The belt-worn preamplifier of a stage microphone needs a body that is also its XLR plug. Zero is the plug's mouth.

- Plug: male three-pin, IEC 61076-2-103; nose 19 mm outside for 15 mm, bore 15.8 mm, with room for the socket's key and latch.
- The contact insert, 15.7 mm across, sits from 16 to 24 mm. Its key is 2.9 mm wide, reaches 8.5 mm radius and takes an M1.6 countersunk screw at 19 mm. It must ground the body.
- A circuit board, 14 mm wide, runs from 24.2 to 72.2 mm, in a 0.25 mm insulating wrap.
- A rear cap with a spigot 17.2 mm across and 8 mm long closes the end, and must cover the last 4 mm of the board. An M2 screw holds it, 4 mm from the rear edge, opposite the key.
- A belt clip's band, 19.8 mm inside and 13 mm wide, springs round the rear.

It gets dropped on stage floors. 20,000 a year.

The body must screen, ground and survive drops at low weight: aluminium 6061, turned from tube and black anodised.

The nose follows the standard, 19 mm outside and 15.8 mm inside. Behind it the outside steps to 20 mm, which spreads the clip's band slightly. At 25 mm the bore opens to 17.3 mm for board, wrap and cap, with 1.35 mm of wall. A length of 76 mm puts the cap's spigot 4.2 mm over the board's end.

One broached keyway, 3 mm wide and out to 8.5 mm radius, serves the socket's key and the insert's. A pocket for the latch, milled between 3 and 6 mm, reaches 9.1 mm radius and leaves only 0.4 mm of wall; keyway and pocket need checking with the standard's gauge.

The insert's screw gets a 1.8 mm hole with a 3.6 mm countersink, and the cap's a 2.2 mm hole. Keyway, countersink and cap seat are masked when anodising, so that they touch bare metal.

The model, in CadQuery:

```python
"""Barrel."""

import cadquery as cq

NOSE_D = 19
NOSE_L = 15
XLR_BORE = 15.8
KEY_W, KEY_R, LATCH_AT, LATCH_W = 3, 8.5, 3, 3  # XLR keyway and latch pocket
LATCH_R, LATCH_ARC = 9.1, 6  # the pocket lies 0.6 deeper than the keyway, in which the latch runs
BARREL_D, BARREL_L = 20, 76
BARREL_BORE, BARREL_STEP = 17.3, 25
SCREW_Z = 19
SCREW_HOLE = 1.8
SCREW_SINK = 3.6
CAP_SPIGOT = 8
CLIP_SCREW_L = 5
CLIP_HOLE = 2.2
CLIP_SCREW_Z = BARREL_L - CAP_SPIGOT / 2  # one screw holds clip, barrel and cap together
CLIP_T = 0.6
BAND_R = BARREL_D / 2 - 0.1  # drawn into the barrel, on which it springs open
BARREL_OUTLINE = ((NOSE_D - 0.6, 0), (NOSE_D, 0.3), (NOSE_D, NOSE_L), (BARREL_D - 0.4, NOSE_L), (BARREL_D, NOSE_L + 0.2))
XLR_MOUTH = ((XLR_BORE + 0.6, 0), (XLR_BORE, 0.3))
BARREL_MOUTH = ((BARREL_BORE + 0.6, BARREL_L), (BARREL_BORE, BARREL_L - 0.3))


def turned(*profile):
    """A solid about z through (diameter, z) points."""
    return (
        cq.Workplane("XZ")
        .polyline([(d / 2, z) for d, z in profile])
        .close()
        .revolve(360, (0, 0, 0), (0, 1, 0))
    )


SCREW_SEAT = cq.Workplane("YZ", origin=(BARREL_D / 2, 0, SCREW_Z))
CLIP_SEAT = cq.Workplane("ZY", origin=(-BAND_R - CLIP_T, 0, CLIP_SCREW_Z))

latch = cq.Workplane("XY", origin=(LATCH_R - LATCH_ARC, 0, LATCH_AT)).circle(LATCH_ARC).extrude(LATCH_W)
keyway = cq.Workplane("XY").box(KEY_R, KEY_W, BARREL_STEP, centered=(False, True, False))

barrel = (
    turned(*BARREL_OUTLINE, (BARREL_D, BARREL_L), *BARREL_MOUTH, (BARREL_BORE, BARREL_STEP), (XLR_BORE, BARREL_STEP), *XLR_MOUTH[::-1])
    .cut(latch)
    .cut(keyway)
    .copyWorkplane(SCREW_SEAT)
    .cskHole(SCREW_HOLE, SCREW_SINK, 90, depth=3)
    .copyWorkplane(CLIP_SEAT)
    .hole(CLIP_HOLE, depth=CLIP_SCREW_L)
)

result = barrel
```
